The belt on a 22-tooth drive pulley must not creep off its lower end. Design what keeps it there, for 500 robot arms a year, working dry and indoors.

Measure from the pulley's axis and its lower face. The belt's back runs at a radius of 29.5 mm. The pulley is bored 20 through its middle. Seven M5 screws on a 31.5 circle, at 45° steps, come from below, pass through the pulley and clamp it to a gearhead. The eighth place on that circle holds a loose-fitting end of a 5 mm dowel. The screws carry 35 N m at peak by friction, and the pulley is aluminium. The next surface is 16 mm below the pulley's face, and the screw heads, 5 mm high, need part of that.

One disc can guide the belt and serve as the washer for all seven screws. It is cut by laser from 2 mm stainless 304: hard enough under the heads, where the pulley's aluminium would be marked, and bare without rusting. Its edges are broken by tumbling, because the belt rubs on them.

The disc is 60 mm across, so it stands 0.5 mm beyond the belt's back and covers the belt's full thickness. The bore matches the pulley's 20 mm. Seven 5.5 mm holes pass the screws. The eighth place stays closed, so the dowel can't drop out. With the heads below it, the disc takes 7 of the 16 mm and leaves 9.

The part in FreeCAD (millimetres):

```python
"""J4 pulley flange. The lower flange of the J4 drive pulley, and the washer of its screws.

z = 0 is the disc's underside, where the screw heads sit; its top, z = 2, lies against the pulley's lower face.
"""

import math
import FreeCAD as App
import Part
from FreeCAD import Vector

CLEAR = {3: 3.4, 4: 4.5, 5: 5.5, 6: 6.6}


def circle_of(d, count, start=0):
    """Places evenly spaced on a circle."""
    return [polar(d / 2, start + 360 * k / count) for k in range(count)]


def polar(r, angle):
    return r * math.cos(math.radians(angle)), r * math.sin(math.radians(angle))


OUTPUT_BORE = 20
_, *OUTPUT_SCREWS = circle_of(31.5, 8)
DISC_T = 2
J4_RIM_D = 60


def drill(shape, places, d, depth):
    return shape.cut([Part.makeCylinder(d / 2, depth, Vector(x, y, 0)) for x, y in places])


flange = Part.makeCylinder(J4_RIM_D / 2, DISC_T)
flange = flange.cut(Part.makeCylinder(OUTPUT_BORE / 2, DISC_T))
flange = drill(flange, OUTPUT_SCREWS, CLEAR[5], DISC_T)

result = flange
Part.show(result)
```
